Please design the lid that closes the foot of a robot's hollow column, overhead and facing down. Measure from the column's axis on the sealing face.

The column has a 172 mm opening in a recess 220 across and 16 deep. Its face holds an O-ring of 182 mean diameter and six M5 threads on a 198 circle, the first at 0 degrees.

The lid carries an M16 air union at (-65, -20), an M20 vent at (10, -62) and an M19 push button at (-58, 22). Above it, on M3 threads 9 mm up, stand a circuit board, with holes on 90 × 66 about (15, 0), and a cable bracket, with holes at (-25, 53) and (37, 53).

If an air tube bursts, pressure inside reaches 0.1 bar before the vent opens. Splashes come from below. Quantity: 200 a year.

Everything here is a hole in a flat plate, so I laser cut it from 5052 sheet, 3.04 mm thick, and paint it. No stamping tool is needed for 200 a year.

Pressure sets the thickness. As a disc held at 99 mm radius, 0.01 MPa gives 1.24 × 0.01 × 99²/3.04² = 13 MPa and about 0.3 mm of bulge. Even doubled or trebled at the holes, that is low for this alloy.

The outside is 216 mm, which leaves 2 mm all round in the recess. The six 5.5 mm screw holes lie outside the O-ring and need no seals. Union, vent and button get holes of 16.5, 20.5 and 19.2, and seal on the flat sheet. For board and bracket there are six 4.2 mm holes that take blind clinch pillars, so none of their screws passes through the lid.

The model, in FreeCAD:

```python
"""Bottom cover, as it hangs: z points up into the column. z = 0 is the outer face, underneath; the sealing face is at z = COVER_T."""

import math
import FreeCAD as App
import Part
from FreeCAD import Vector

CLEAR = {3: 3.4, 4: 4.5, 5: 5.5, 6: 6.6}
COVER_D, COVER_T, COVER_PCD, COVER_SCREWS = 216, 3.04, 198, 6
UNION_HOLE = 16.5
VENT_AT = (10, -62)
VENT_HOLE = 20.5
BUTTON_AT = (-58, 22)
BUTTON_HOLE = 19.2
BRACKET_PILLARS = [(-25, 53), (37, 53)]
STANDOFF_D = 4.2
BOARD_AT = (15, 0)
BOARD_HOLES = (90, 66)
AIR_AT = (-65, -20)


def polar(radius, angle):
    return radius * math.cos(math.radians(angle)), radius * math.sin(math.radians(angle))


def circle_of(pcd, count, start=45):
    return [polar(pcd / 2, start + k * 360 / count) for k in range(count)]


def grid_of(a, b, at=(0, 0)):
    return [(at[0] + i * a / 2, at[1] + j * b / 2) for i, j in ((1, 1), (-1, 1), (-1, -1), (1, -1))]


COVER_HOLES = circle_of(COVER_PCD, COVER_SCREWS, 0)
STANDOFFS = grid_of(*BOARD_HOLES, BOARD_AT) + BRACKET_PILLARS
COVER_PORTS = [(*AIR_AT, UNION_HOLE), (*VENT_AT, VENT_HOLE), (*BUTTON_AT, BUTTON_HOLE)]


def make_bottom_cover():
    cover = Part.makeCylinder(COVER_D / 2, COVER_T)
    holes = [(x, y, CLEAR[5]) for x, y in COVER_HOLES]
    holes += [(x, y, STANDOFF_D) for x, y in STANDOFFS]
    holes += COVER_PORTS
    return cover.cut([Part.makeCylinder(d / 2, COVER_T + 2, Vector(x, y, -1)) for x, y, d in holes])


result = make_bottom_cover()
Part.show(result)
```
